Eight electrical units of a battery vehicle, 11 kg in all, need a common base that is wired on the bench and lifted in whole, 40 a year. It lies on two frame rails 50 mm wide, centred at y = ±215 mm from its middle, with M6 threads at x = ±180, and feet of the body frame stand on the same rails from x = ±235 outward. The units measure 200 × 150, two of 180 × 110, 160 × 90, 120 × 90, 60 × 60 and two of 90 × 50 mm, and have M5 threads in their undersides, 10 mm in from their edges: four in the largest, two at opposite corners in the others.

The units cover 0.107 m², and cables need about as much room again. A plate of 430 × 480 mm gives 0.206 m², reaches the rails' outer faces and leaves 20 mm to the frame feet.

All units sit between the rails, so their screws go in from below and the tops stay free for plugs. That leaves the plate to span 430 mm between its screws. In 5 mm 5052 it sags about 0.36 mm under 110 N; 3 mm sheet would sag 1.7 mm and shake at about half the frequency on rough ground. The aluminium also spreads the controller's heat.

It stays flat, without folds: one laser cut makes the outline, four 10 mm holes for the rails and eighteen 5.5 mm holes for the units. The 10 mm corners spare hands and cables.

The rail holes are wide for M6. The rails belong to a welded frame, which can easily be 1 mm out over their 430 mm, and 6.6 mm holes would let the two rows of screws take up only 0.6 mm between them. Holes of 10 mm, with a wide washer of 18 × 1.6 mm under each screw head, give 2 mm each way.

The part in build123d (millimetres):

```python
"""Power panel."""

from math import radians, sin, tan
from build123d import *

TUBE = 50
RAIL_Y = 215
RAIL_OUT = RAIL_Y + TUBE / 2
CLEAR = {3: 3.4, 4: 4.5, 5: 5.5, 6: 6.6, 8: 9, 10: 11, 12: 13.5}  # ISO 273 clearance holes
FLOAT = {6: 10, 10: 15}  # holes under wide washers, which take up the error of weldments
X = Vector(1, 0, 0)
Y = Vector(0, 1, 0)
Z = Vector(0, 0, 1)
BOTH = (1, -1)
ON_BASE = (Align.CENTER, Align.CENTER, Align.MIN)
CUT = Mode.SUBTRACT


def seat(at, way=Z, across=None):
    """A place whose z points along way and whose x points along across."""
    way = Vector(way).normalized()
    across = Vector(across) if across is not None else X if abs(way.X) < 0.9 else Y
    return Location(Plane(at, across - way * across.dot(way), way))


def four(x, y, *z):
    return [(sx * x, sy * y, *z) for sx in BOTH for sy in BOTH]


def path(points, close=False):
    """Lines through points (x, y) or (x, y, corner radius)."""
    corners, stops = [Vector(*p[:2]) for p in points], []
    for k, (p, here) in enumerate(zip(points, corners)):
        if len(p) < 3 or not p[2]:
            stops.append((here, None, here))
            continue
        back, on = (corners[k - 1] - here).normalized(), (corners[(k + 1) % len(points)] - here).normalized()
        half = radians(back.get_angle(on)) / 2
        reach = p[2] / tan(half)
        stops.append((here + back * reach, here + (back + on).normalized() * (p[2] / sin(half) - p[2]), here + on * reach))
    edges = []
    for k, stop in enumerate(stops):
        if stop[1] is not None:
            edges.append(Edge.make_three_point_arc(*stop))
        if close or k + 1 < len(stops):
            edges.append(Edge.make_line(stop[2], stops[(k + 1) % len(stops)][0]))
    return Wire(edges)


def outline(points, plane=Plane.XY):
    """A closed sketch through points, facing along the plane's normal."""
    area = sum(a[0] * b[1] - b[0] * a[1] for a, b in zip(points, [*points[1:], points[0]]))
    return plane * Face(path(points if area > 0 else points[::-1], close=True))


def oblong(w, h, r=0, plane=Plane.XY):
    return outline([(w / 2, h / 2, r), (-w / 2, h / 2, r), (-w / 2, -h / 2, r), (w / 2, -h / 2, r)], plane)


def rod(points, way, d, length, mode=Mode.ADD):
    with Locations(*[seat(p, way) for p in points]):
        Cylinder(d / 2, length, align=ON_BASE, mode=mode)


def bore(points, way, d, depth):
    rod(points, way, d, depth, CUT)


def flat_plate(sketch, thickness, *holes):
    """A plate on z = 0; holes are (diameter, [(x, y), ...]) or sketches of windows."""
    with BuildPart() as plate:
        extrude(sketch, thickness)
        for hole in holes:
            if isinstance(hole, Face):
                extrude(hole, thickness, mode=CUT)
            else:
                bore(hole[1], Z, hole[0], thickness)
    return plate.part


TURRET_HUB_Y = 275
PANEL_SCREW_X = 180
END_HUB_X = 900
POWER_UNITS = {"Motor controller": (200, 150, 70, 5, (-95, 100)), "Main contactor": (60, 60, 70, 5, (55, 145)), "Fuse box": (120, 90, 40, 5, (152, 140)),
               "Charger": (180, 110, 70, 5, (110, 25)), "Converter 24 V": (180, 110, 50, 5, (-105, -110)), "Converter 12 V": (160, 90, 45, 5, (110, -120)),
               "Battery monitor": (90, 50, 40, 5, (-155, -15)), "Steering fuse": (90, 50, 40, 5, (-50, -15))}
COMPUTER_UNITS = {"Autonomy computer": (230, 190, 80, 4, (-110, 130)), "Video computer": (190, 150, 70, 4, (125, 150)), "Ethernet switch": (180, 100, 40, 4, (150, 0)),
                  "Inertial unit": (90, 50, 30, 4, (-15, -10)), "Cellular router": (130, 90, 40, 4, (-160, -30)), "Vehicle controller": (150, 110, 40, 4, (-160, -160)),
                  "Audio amplifier": (120, 70, 40, 4, (165, -105)), "LED controller": (120, 70, 30, 4, (165, -190)), "Fuse block": (180, 64, 30, 4, (8, -84))}
UNITS = {**POWER_UNITS, **COMPUTER_UNITS, "End hub": (240, 140, 40, 4, (END_HUB_X, 0)), "Turret hub": (210, 80, 40, 4, (0, TURRET_HUB_Y))}
PANEL_T = 5


def unit_screws(name):
    length, width = UNITS[name][:2]
    corners = four(length / 2 - 10, width / 2 - 10)
    return corners if length * width > 25000 else [corners[0], corners[3]]


def panel_holes(units):
    return [(x + unit[4][0], y + unit[4][1]) for name, unit in units.items() for x, y in unit_screws(name)]


result = flat_plate(oblong(430, 2 * RAIL_OUT, 10), PANEL_T, (FLOAT[6], four(PANEL_SCREW_X, RAIL_Y)), (CLEAR[5], panel_holes(POWER_UNITS)))
```
